Design a stiffener for the underside of a removable cabinet shelf. The shelf is veneered MDF, 909 mm long, 390 mm deep and 20 mm thick, and rests at its ends on pins about 900 mm apart. It carries 20 kg spread evenly for years and may sag 4 mm at most; MDF creeps to about three times its first sag. From the middle of the shelf's underside, the pins reach in to x = ±446 mm, and lie at least 150 mm in front of and behind the centreline. Equipment stands below, so nothing may hang down more than 40 mm. 2,000 a year.

Bare, the shelf sags 5 x 200 x 900³ / (384 x 3,000 x 260,000) = 2.4 mm at once, so about 7 mm after years. It needs nearly twice the stiffness.

Beech is about four times as stiff as MDF and creeps less. A strip 20 mm wide and 25 mm high, glued along the middle, raises the shelf's stiffness from 0.8 to about 3.5 x 10⁹ N mm², and the first sag falls to about 0.5 mm. It takes 25 of the 40 mm allowed.

At 880 mm long it ends 6 mm short of the pins' tips. Four countersunk 4.5 mm holes, at ±130 and ±390 mm, take 4 x 40 mm screws that clamp the glue joint and enter the shelf by 15 mm, so they don't break through. The long edges are rounded to 2.5 mm for hands reaching below. It is sawn from planed strip and drilled in a jig.

CAD program (CadQuery, mm):

```python
"""Shelf batten."""

import cadquery as cq

HEAD_D = 8
CLEAR_D = 4.5
RAIL_R = 2.5                                      # eases the long edges for hands reaching below
BATTEN_L, BATTEN_W, BATTEN_H = 880, 20, 25        # stiffens the long shelf from below
BATTEN_SCREW_X = (-390, -130, 130, 390)


def strip(length, w, h):
    return (
        cq.Workplane("XY", origin=(0, 0, -h))
        .box(length, w, h, centered=(True, True, False))
        .edges("|X")
        .fillet(RAIL_R)
    )


batten = (
    strip(BATTEN_L, BATTEN_W, BATTEN_H)
    .faces("<Z")
    .workplane(origin=(0, 0, -BATTEN_H))
    .pushPoints([(x, 0) for x in BATTEN_SCREW_X])
    .cskHole(CLEAR_D, HEAD_D, 90)
)

result = batten
```
